- Fixed under a hinged table leaf, this part receives the swing-out leg that props the leaf. It must guide the leg in, keep it there if knocked, and end its swing.
- Datum: the leaf's underside, at the centre of the open position.
- Leaf: 18 mm plywood, hinged 389 mm away. It can be lifted 3.4 degrees above level, which raises the datum by about 23 mm. The swing must end at the same place at any lift.
- Leg: 18 mm thick in the direction it moves and 35 mm wide, with its top edges rounded to R2. With the leaf level, its top is 4 mm below the datum.
- The user may also swing the leg in with the leaf already lying on it, so nothing may catch on the way.
- Load: up to 260 N downwards onto the leg.
- Quantity: 800 a year. Dry indoor use.

One block of beech, routed from strip, does all three jobs along its length.

The seat is 20 mm long for the 18 mm leg and stands 4 mm below the leaf, so it fills the gap exactly. In front of it a catch reaches 4 mm further down. The user must lift the leaf slightly to free the leg.

A 35 mm ramp leads up to the catch at 13 degrees. A ramp that ended on the leaf's surface would have a feather edge or a step. So the whole block is 2 mm thicker and is let into the leaf: the ramp starts flush and its tip is still 2 mm thick.

Behind the seat a shoulder stands 35 mm down. With the leaf lifted its full 23 mm, the shoulder still overlaps the leg's top by more than 5 mm. It is 25 mm thick to take the bump.

Two countersunk screws go through the seat, with their heads sunk 1 mm so that the leg cannot touch them.

The part in CadQuery (millimetres):

```python
"""Gate stop, drawn upside down: z = 0 is the leaf's underside, +z points down from it, and the leg swings in toward +y."""

import cadquery as cq

RAIL_T = 18
GATE_DROP = 4
STOP_W, STOP_T, STOP_BACK, STOP_R, STOP_SCREW_PITCH, STOP_SINK = 40, 35, 25, 7, 20, 1
SEAT_W, CATCH, RAMP_L, RAMP_LAND = RAIL_T + 2, 4, 35, 6
HOUSING_DEEP = 2
STOP_FRONT, STOP_END = -SEAT_W / 2 - RAMP_LAND - RAMP_L, SEAT_W / 2 + STOP_BACK
STOP_SECTION = (
    (STOP_FRONT, -HOUSING_DEEP), (STOP_END, -HOUSING_DEEP), (STOP_END, STOP_T), (SEAT_W / 2, STOP_T), (SEAT_W / 2, GATE_DROP),
    (-SEAT_W / 2, GATE_DROP), (-SEAT_W / 2, GATE_DROP + CATCH), (STOP_FRONT + RAMP_L, GATE_DROP + CATCH), (STOP_FRONT, 0))
SCREW_D = 3.5
SCREW_CLEAR = 3.9
STOP_HOLES = [(s * STOP_SCREW_PITCH / 2, 0) for s in (-1, 1)]


def stop_outline(play=0):
    return (
        cq.Sketch()
        .push([(0, (STOP_FRONT + STOP_END) / 2)])
        .rect(STOP_W + play, STOP_END - STOP_FRONT + play)
        .reset()
        .vertices()
        .fillet(STOP_R + play / 2)
    )


stop = (
    cq.Workplane("YZ")
    .polyline(STOP_SECTION)
    .close()
    .extrude(STOP_W / 2, both=True)
    .intersect(cq.Workplane("XY").placeSketch(stop_outline()).extrude(STOP_T, both=True))
    .copyWorkplane(cq.Workplane("XY", origin=(0, 0, GATE_DROP)))
    .pushPoints(STOP_HOLES)
    .cskHole(SCREW_CLEAR, 2 * (SCREW_D + STOP_SINK), 90)
)

result = stop
```
